- Purpose: holds one end of a compression spring in place in a robot's suspension.
- Spring: 20 outside, 14.4 inside, ground ends. It pushes with 40 N at its longest and 285 N at its shortest, and never goes slack.
- Datum: the flat mounting face, on the spring's axis. The spring's end must stand 2 mm off that face.
- Two seats stand on a steel floor plate, where an M5 screw reaches 7 mm past the mounting face. Two hang under an aluminium rail, where it reaches 6 mm.
- Frame bars stand 17.5 mm from the axis on two sides.
- Near the floor, with some damp from cleaning.
- 80 a year.

A flange for the spring to stand on and a spigot to centre it: that is a small turned part, made complete from bar. Free-cutting steel turns and taps cleanly, and zinc plating covers the damp.

The flange is 22 across, so the 20 mm spring stands on it fully, and 2 thick, as the spring's position asks. The spigot is 14, which leaves 0.2 all round inside the coil. It is 6 high, about two turns of the wire, and since the spring always pushes with at least 40 N it cannot climb off. A 1 mm chamfer leads the coil on.

An M5 thread runs right through the 8 mm length. Both screws, at 7 and 6 mm, find more than one diameter of thread and stay below the spigot's end. The same seat therefore serves floor and rail.

The model, in FreeCAD:

```python
"""Spring seat."""

import FreeCAD as App
import Part
from FreeCAD import Vector

SPRING_SEAT, SEAT_SPIGOT = (22, 2), (14, 6)
LEAD_IN = 0.5


def half_section(*points):
    """The (radius, z) outline of a turned piece, ready to revolve."""
    outline = [Vector(r, 0, z) for r, z in points]
    return Part.Face(Part.makePolygon(outline + outline[:1]))


def seat_outside():
    (flange, low), spigot, top = (SPRING_SEAT[0] / 2, SPRING_SEAT[1]), SEAT_SPIGOT[0] / 2, SPRING_SEAT[1] + SEAT_SPIGOT[1]
    return [(flange, 0), (flange, low), (spigot, low), (spigot, top - 2 * LEAD_IN), (spigot - 2 * LEAD_IN, top)]


top = seat_outside()[-1][1]
seat = half_section((0, 0), *seat_outside(), (0, top)).revolve(Vector(0, 0, 0), Vector(0, 0, 1), 360)
seat = seat.cut(Part.makeCylinder(5 / 2, top + 2, Vector(0, 0, -1)))

result = seat
Part.show(result)
```
